- The roller of a floor sweeper is drawn out through the left chassis wall. This part closes that opening and is removed at every roller change, by hand.
- Coordinates: y back from the nose, z up from the floor, on the wall's outer face.
- The opening spans y 385–544, z 40–164. The wall has M4 threads at (416, 31) and (480, 174).
- The roller's shaft, 20 across, passes through while the machine works. Its bearing housing, 42 across, ends 3.1 mm outside the wall. Both swing from (482, 103) to (465, 53) about (356, 118).
- A swing arm moves 7.5 mm outside the wall. At a roller change it comes off before the door, and takes the housing and the shaft along. The shaft's inner end has a collar 32 across and a cross pin 40 long, which must pass through the door.
- A steel bracket for the side hatch, section 4 × 16, stands out at (522, 52). It must come away too, as it would block the roller.
- Litter and dust strike it from inside. One per machine, 1,500 a year.

Between wall and arm there are 7.5 mm, so a flat plate is the natural form. I use 3 mm S235, which leaves 4.5 mm to the arm and takes a weld.

The outline overlaps the opening by at least 4 mm at its straight edges. It reaches further below, where the lower screw sits, and a small round ear carries the upper one. Two 4.5 mm holes take thumb screws, so the door needs no tool.

The shaft needs a curved slot, not a round hole. The housing would stand only 0.1 mm off the door's face, so I make the slot 48 mm wide, which clears the housing too, by 3 mm on each side. When the arm comes off, the cross pin passes with 4 mm to spare at each end, and the collar with 8 mm on each side. The price is that dust and small litter can pass, as the slot stays open by 3 mm on each side of the housing, and by up to 56 mm at the end that the housing has swung away from (3 + 53 of swing).

The hatch bracket is welded into a slot of 4.2 × 16.2 mm. The slot holds it in position for welding, and the bracket leaves with the door. Everything is cut in one laser operation, and nothing is bent.

CAD program (FreeCAD, mm):

```python
"""Roller door. The hatch bracket (OUTRIGGER) is welded into it and comes off with it, so that nothing crosses the roller's way.
Here x is the brief's y, y is the brief's z, and z runs outward from the wall's outer face."""

import math
import FreeCAD as App
import Part
from FreeCAD import Vector

sin, cos = (lambda angle, f=f: f(math.radians(angle)) for f in (math.sin, math.cos))
HATCH_SCREWS = [(320, 149), (488, 52)]
TAPPED = 4
PLATE = 3
OUTRIGGER_Y = 524
OUTRIGGER_W = 16
ROLLER_PIVOT = (356, 118)
ROLLER_ARM_L = 127
ROLLER_RAISED = -7
ROLLER_DROP = 24
DOOR = [(381, 22, 6), (550, 22, 6), (550, 170, 6), (404, 170, 14), (381, 136, 30)]
DOOR_SCREWS = [(416, 31), (480, 174)]
HOUSING_D = 42


def outline(corners):
    """A closed wire through corners (x, y, radius)."""
    pts = [Vector(x, y, 0) for x, y, r in corners]
    stops = []
    for k, p in enumerate(pts):
        a, b = (p - pts[k - 1]).normalize(), (pts[(k + 1) % len(pts)] - p).normalize()
        bend = a.getAngle(b)
        r = corners[k][2]
        reach = r * math.tan(bend / 2)
        stops.append((p - a * reach, p + (b - a).normalize() * (r / math.cos(bend / 2) - r), p + b * reach))
    edges = []
    for here, there in zip(stops, stops[1:] + stops[:1]):
        edges.append(Part.Arc(*here).toShape())
        edges.append(Part.LineSegment(here[-1], there[0]).toShape())
    return Part.Wire(edges)


def pins(spots, d, low, high):
    """Upright cylinders, d across."""
    return [Part.makeCylinder(d / 2, high - low, Vector(x, y, low)) for x, y in spots]


def on_arm(u, v, drop=0):
    """A point of the roller's swing arm as (y, z), with the arm dropped by an angle."""
    angle = ROLLER_RAISED - drop
    return Vector(ROLLER_PIVOT[0] + u * cos(angle) - v * sin(angle), ROLLER_PIVOT[1] + u * sin(angle) + v * cos(angle), 0)


def swing_slot(u, width, drop=ROLLER_DROP):
    """The slot that a point of the swing arm needs in the door."""
    r = width / 2
    arcs = [
        Part.Arc(on_arm(u + r, 0), on_arm(u + r, 0, drop / 2), on_arm(u + r, 0, drop)),
        Part.Arc(on_arm(u + r, 0, drop), on_arm(u, -r, drop), on_arm(u - r, 0, drop)),
        Part.Arc(on_arm(u - r, 0, drop), on_arm(u - r, 0, drop / 2), on_arm(u - r, 0)),
        Part.Arc(on_arm(u - r, 0), on_arm(u, r), on_arm(u + r, 0)),
    ]
    return Part.Face(Part.Wire([arc.toShape() for arc in arcs])).extrude(Vector(0, 0, PLATE))


door = Part.Face(outline(DOOR)).extrude(Vector(0, 0, PLATE))

# Ear around the upper screw, its seam turned into the plate
ear = Part.makeCylinder(9, PLATE)
ear.Placement = App.Placement(Vector(*DOOR_SCREWS[1], 0), App.Rotation(Vector(0, 0, 1), -90))
door = door.fuse(ear).removeSplitter()

slot_w, slot_h = TAPPED + 0.2, OUTRIGGER_W + 0.2
bracket_slot = Part.makeBox(
    slot_w, slot_h, PLATE,
    Vector(OUTRIGGER_Y - TAPPED / 2 - slot_w / 2, HATCH_SCREWS[1][1] - slot_h / 2, 0),
)
door = door.cut([swing_slot(ROLLER_ARM_L, HOUSING_D + 6), bracket_slot] + pins(DOOR_SCREWS, 4.5, 0, PLATE))

result = door.removeSplitter()
Part.show(result)
```
